- Job: closes the top of a hollow display plinth. A steel pole rises through it and carries the exhibit, so this piece bears only itself.
- Datum: centre of the top face, x across, y front to back.
- Four sloping boards surround it. Their outer faces measure 400 × 530 mm at 175 mm below the datum and narrow evenly to 300 × 325 mm at the datum. The boards are 12 mm thick, measured horizontally, and are glued to this piece.
- The pole is 38.1 mm in diameter, upright at x 0, y 0. The finished plinth is lowered over it.
- Seen from above at close range, indoors, under spotlights. No raw edge may show.
- Four a year.

Nothing rests on this piece, so appearance decides. MDF saws cleanly and takes lacquer without grain, and 12 mm is a common board thickness.

A square-edged lid would show its edge above or between the slopes. I mitre all four sides instead. The top face is the full 300 × 325 mm, so it meets the slopes' outer faces in a sharp line. Over the board's thickness the sides run in to 282.9 × 315.1 mm underneath, where they reach the slopes' inner faces. The x and y pairs need different saw angles, about 35.5° and 22.5° from vertical, because the slopes lean differently. The mitres also give the glue more width than a butt joint.

The centre hole is 39 mm. That leaves 0.45 mm all round the pole: enough to lower the plinth without scraping, and little enough to look closed.

The part in build123d (millimetres):

```python
"""Plinth top."""

from functools import cache
from build123d import *

SKIRT_Z = 110
PLINTH_TOP_Z = 285
PLINTH_BASE, PLINTH_TOP, BOARD = (400, 530), (300, 325), 12
PLINTH_HOLE = 39


def plinth_half(axis, z):
    """Half the plinth's outside size along x (0) or y (1) at the height z above the floor; the part itself has z 0 at its top face."""
    rise = max(z - SKIRT_Z, 0) / (PLINTH_TOP_Z - SKIRT_Z)
    return (PLINTH_BASE[axis] + (PLINTH_TOP[axis] - PLINTH_BASE[axis]) * rise) / 2


PLINTH_TOP_UNDERSIDE = [2 * (plinth_half(axis, PLINTH_TOP_Z - BOARD) - BOARD) for axis in (0, 1)]


@cache
def make_plinth_top():
    with BuildPart() as board:
        with BuildSketch():
            Rectangle(*PLINTH_TOP)
        with BuildSketch(Plane.XY.offset(-BOARD)):
            Rectangle(*PLINTH_TOP_UNDERSIDE)
        loft(ruled=True)
        Hole(PLINTH_HOLE / 2)
    return board.part


result = make_plinth_top()
```
